We need the output shaft of an underwater servo. It carries 17.7 N m at worst from its gear to a disc in the sea. Stations run rearward from the case's front face.

- Disc: slides on by hand from −4.5 to −0.3. Bore 9.43 mm with twelve round lobes, R0.79 on a 9.9 mm circle. An M3 screw from the front clamps it through a washer, whose rear face lies at −4.5; the screw's tip reaches 2.1.
- Two O-rings, 10 mm bore, run between 1.1 and 5.7. They are pushed on over the front end.
- Ball bearings: 10 mm bore at 6.9 to 12.9, and 8 mm bore at 33 to 38.
- Gear: 13.4 to 24.9, hole with 24 stub teeth of module 0.5, 12.26 mm across.
- Thrust bearing: 6 mm bore, from 38.4 to 42.9. The sea pushes 240 N rearward.
- Sensor magnet: 4 × 3 mm, rear face at 48.2.

A neighbouring wheel passes 5.04 mm from the axis between 25.2 and 32.7. Yearly need: 500.

Seawater reaches the front end and the seal track, so the shaft is 316L, turned from cold-drawn bar. Track and journals are ground, and 0.6 mm grooves let the wheel run out at their shoulders.

The front end is 9.4 mm across, smaller than the O-rings' bore, and a 15° ramp then opens them to the 9.99 mm track. Twelve R0.8 flutes drive the disc. Their root circle is 8.3 mm round the M3 thread: 16 × 17.7 N m / (π × 8.3³ × 0.98) = 160 MPa of shear. Annealed bar would yield near 120.

The 24 teeth that key the gear are hobbed on the shaft and turned down to 12.2 mm. Ahead of the seat they keep their full 13 mm, as a stop.

The shank behind is 9.2 mm and clears the passing wheel by 0.44 mm. It ends 0.6 mm short of the 8 mm bearing, so the sea's push goes only into the thrust bearing, at the 38.4 shoulder. The magnet is glued into the tail.

The model, in CadQuery:

```python
"""Output shaft.

Sizes named _Y are stations, rearward from the case's front face.
The model's Z runs rearward from the shaft's own front end, which is station -4.2.
"""

import math
import cadquery as cq

FRONT_L = 9
BODY_Y = FRONT_L
LEAD = 0.3
THREAD_LEAD = 0.1
PITCH = {2: 0.4, 3: 0.5, 4: 0.7, 8: 1, 14: 1}
FRONT_SPIGOT = 4
DECK_Y = BODY_Y + FRONT_SPIGOT
SHAFT_D = 10


class Gear:
    """Spur teeth of 20 degrees; backlash is taken off each tooth."""

    def __init__(self, module, teeth, shift, backlash=0.03):
        self.module = module
        self.teeth = teeth
        self.shift = shift
        self.backlash = backlash

    @property
    def pitch_r(self):
        return self.module * self.teeth / 2

    @property
    def tip_r(self):
        return self.pitch_r + self.module * (1 + self.shift)

    @property
    def root_r(self):
        return self.tip_r - 2.25 * self.module

    @property
    def base_r(self):
        return self.pitch_r * math.cos(PRESSURE)

    def half_tooth(self, r):
        """Half the angle that a tooth spans at radius r."""
        thick = self.module * (math.pi / 2 + 2 * self.shift * math.tan(PRESSURE)) - self.backlash
        roll = math.acos(min(1, self.base_r / r))
        return math.degrees(thick / (2 * self.pitch_r) + math.tan(PRESSURE) - PRESSURE - math.tan(roll) + roll)


class Step:
    """A length of a shaft, up to station end."""

    def __init__(self, d, end, ground=False):
        self.d = d
        self.end = end
        self.ground = ground


class Bearing:
    """ring: the outside of the inner ring."""

    def __init__(self, bore, outside, width, ring):
        self.bore = bore
        self.outside = outside
        self.width = width
        self.ring = ring


PRESSURE = math.radians(20)
SHAFT_SPLINE = Gear(0.5, 24, 0)
STUB_D = 12.2
GEAR_GAP = 0.3
OUTPUT_GEAR_Y, OUTPUT_GEAR_W = 13.4, 11.5
WHEEL_3_Y = OUTPUT_GEAR_Y + OUTPUT_GEAR_W + GEAR_GAP
WHEEL_3_W = 7.5
WEB_Y = WHEEL_3_Y + WHEEL_3_W + GEAR_GAP
REAR_BEARING = Bearing(8, 16, 5, 10.6)
JOURNAL_PLAY = 0.01
SMALL_LEAD = 0.2
THRUST_BORE = 6
THRUST_Y = WEB_Y + REAR_BEARING.width + 0.4
UNDERCUT_W, UNDERCUT = 0.6, 0.1
DISC_T = 8
DISC_Y = -10.5
RECESS_DEPTH = 6
HUB_L = 2.2
FLUTED_D, RAMP_ANGLE = 9.4, 15
FLUTES, FLUTE_R, FLUTE_CIRCLE = 12, 0.8, 9.9
CLAMP_GAP = 0.3  # the shaft ends short of the washer, so that the screw clamps the disc on the flutes' ends
SHAFT_Y, RAMP_Y = DISC_Y + RECESS_DEPTH + CLAMP_GAP, DISC_Y + DISC_T + HUB_L
FLUTE_L = RAMP_Y - SHAFT_Y
SHAFT_END_Y, SHANK_D, SHAFT_THREAD = 48.2, 9.2, 8
SHAFT_STEPS = (
    Step(SHAFT_D - JOURNAL_PLAY, DECK_Y, True), Step(2 * SHAFT_SPLINE.tip_r, OUTPUT_GEAR_Y),
    Step(STUB_D, OUTPUT_GEAR_Y + OUTPUT_GEAR_W),
    Step(SHANK_D, WEB_Y - UNDERCUT_W),  # it stops short of the 688, which takes no thrust
    Step(REAR_BEARING.bore - JOURNAL_PLAY, THRUST_Y, True), Step(THRUST_BORE - JOURNAL_PLAY, SHAFT_END_Y, True))
MAGNET_D, MAGNET_T, GLUE_GAP = 4, 3, 0.05


def polar(r, angle):
    return r * math.cos(math.radians(angle)), r * math.sin(math.radians(angle))


def turned(points):
    """(radius, z) points, revolved about Z."""
    return cq.Workplane("XZ").polyline(points).close().revolve(360, (0, 0), (0, 1))


def tap_drill_depth(d, thread):
    return thread + 3 * PITCH[d]


def tapped(d, thread):
    """The cutter of a tapped hole from z = 0 along +Z; a 118 degree drill ends it."""
    r, drill_r, depth = d / 2, (d - PITCH[d]) / 2, tap_drill_depth(d, thread)
    return turned([
        (0, 0), (r + THREAD_LEAD, 0), (r, THREAD_LEAD), (r, thread), (drill_r, thread), (drill_r, depth),
        (0, depth + drill_r / math.tan(math.radians(59)))])


def gear_outline(gear):
    """Involute teeth, the first on +X; they stand a little past the blank, which gives their tips."""
    start, end = max(gear.base_r, gear.root_r), gear.tip_r + 0.05 * gear.module
    radii = [start + (end - start) * share for share in (0, 0.12, 0.35, 0.65, 1)]
    step, foot = 360 / gear.teeth, gear.half_tooth(start)
    outline = cq.Workplane("XY").moveTo(*polar(start, -foot))
    for k in range(gear.teeth):
        middle = k * step
        rising, falling = (
            [polar(r, middle + side * gear.half_tooth(r)) for r in radii] for side in (-1, 1))
        if k:
            outline = outline.lineTo(*rising[0])
        outline = (
            outline.spline(rising[1:], includeCurrent=True)
            .lineTo(*falling[-1])
            .spline(falling[-2::-1], includeCurrent=True)
            .lineTo(*polar(gear.root_r, middle + foot))
            .lineTo(*polar(gear.root_r, middle + step - foot))
        )
    return outline.close()


def stepped(start, steps):
    """A shaft's outside as (radius, z), with its ends chamfered."""
    profile, z = [], 0
    for step in steps:
        profile += [(step.d / 2, z), (step.d / 2, step.end - start)]
        z = step.end - start
    first, last = profile[0][0], profile[-1][0]
    return [(first - SMALL_LEAD, 0), (first, SMALL_LEAD), *profile[1:-1], (last, z - SMALL_LEAD), (last - SMALL_LEAD, z)]


def undercuts(start, steps):
    """(diameter, z of the front flank) of the groove in which the grinding wheel runs out at each shoulder."""
    grooves = []
    for front, rear in zip(steps, steps[1:]):
        small = front if front.d < rear.d else rear
        if small.ground:
            grooves.append((small.d - 2 * UNDERCUT, front.end - start - UNDERCUT_W * (small is front)))
    return grooves


def make_toothed_shaft(gear, profile, grooves):
    length = profile[-1][1]
    shaft = turned([(0, 0), *profile, (0, length)]).intersect(gear_outline(gear).extrude(length))
    for d, z in grooves:
        shaft = shaft.cut(cq.Workplane("XY", origin=(0, 0, z)).circle(d).circle(d / 2).extrude(UNDERCUT_W))
    return shaft


def shaft_profile():
    """The output shaft's outside: the fluted end and the ramp, then its steps."""
    _, (track, _), *steps = stepped(SHAFT_Y, SHAFT_STEPS)
    fluted = FLUTED_D / 2
    ramp = (track - fluted) / math.tan(math.radians(RAMP_ANGLE))
    return [(fluted - LEAD, 0), (fluted, LEAD), (fluted, FLUTE_L), (track, FLUTE_L + ramp), *steps]


flutes = cq.Workplane("XY").polarArray(FLUTE_CIRCLE / 2, 0, 360, FLUTES).circle(FLUTE_R).extrude(FLUTE_L)
magnet_pocket = (
    cq.Workplane("XY", origin=(0, 0, SHAFT_END_Y - SHAFT_Y))
    .circle((MAGNET_D + GLUE_GAP) / 2)
    .extrude(-MAGNET_T)
)

result = (
    make_toothed_shaft(SHAFT_SPLINE, shaft_profile(), undercuts(SHAFT_Y, SHAFT_STEPS))
    .cut(flutes)
    .cut(tapped(3, SHAFT_THREAD))
    .cut(magnet_pocket)
)
```
